To empty a powder reactor, the user pulls a piston-like head, 50.4 mm across, down out of an upright tube, and needs a handle for it that also catches the batch of up to 200 ml. Before the pull, the head's neck ends 27.5 mm below the tube's mouth: it has a 30 mm nose 2.5 mm long, then M32 x 1.5 thread up to 10 mm, and above that it is 14 mm thick for 30 mm up to the head. The mouth has a 75 mm flange, a post stands 75 mm from the axis, and a bracket hangs 31 mm above the mouth, with claws stowed on it that reach down to 20 mm above the mouth. The powder is cool, dry and as fine as 30 µm, and none may be lost; the pull is estimated at 90 N, and 20 are needed a year.

Handle and container are one part, a bowl with the neck's thread in its floor. It is screwed on while the head still plugs the tube, so it is in place before any powder can fall.

The bowl is 120 mm across, 15 mm clear of the post, and 115 mm inside, so it passes over the 75 mm flange with 20 mm all round. The rim sinks below the mouth before the head comes out, so powder loss is to be tested. With neck and head in it, it holds about 330 ml, 1.65 times the batch, which leaves room for a heap.

The M32 x 1.5 thread sits in a 50 mm foot, on which the cup also stands. A pull of 90 N on about 377 mm² of thread is only 0.24 MPa, so plastic will do.

It is turned from conductive polypropylene, because fine dry powder clings to a plastic that holds a charge.

The model, in OpenSCAD:

```openscad
// Catch cup. Screws onto the head's neck. It is the handle that draws the head out, and takes the powder as this runs off the head.
// z = 0 is the foot's underside, 30.5 mm below the tube's mouth before the pull; the neck's end seats at z = 3.

$fn = 192;
eps = 0.01;

neck_thread_d = 32;
neck_thread_pitch = 1.5;
neck_thread_length = 10;
neck_thread_nose = 2.5;

cup_d = 120;
cup_h = 46;
cup_wall = 2.5;
cup_floor = 3;
cup_foot = 50;
cup_corner = 3;

bottom = cup_floor + neck_thread_length;
inner = cup_d / 2 - cup_wall;
under = bottom - cup_floor;

// The room for the threaded end of the head's neck, which seats on this module's own z = 0; cup() lifts it by the floor.
module neck_socket() {
    cylinder(d = neck_thread_d - neck_thread_pitch, h = neck_thread_length);
    translate([0, 0, neck_thread_nose])
        cylinder(d = neck_thread_d, h = neck_thread_length - neck_thread_nose + eps);
}

module cup() {
    difference() {
        rotate_extrude()
            polygon([
                [0, 0],
                [cup_foot / 2, 0],
                [cup_foot / 2, under],
                [cup_d / 2 - cup_corner, under],
                [cup_d / 2, under + cup_corner],
                [cup_d / 2, cup_h],
                [inner, cup_h],
                [inner, bottom + cup_corner],
                [inner - cup_corner, bottom],
                [0, bottom]
            ]);
        translate([0, 0, cup_floor])
            neck_socket();
    }
}

cup();
```
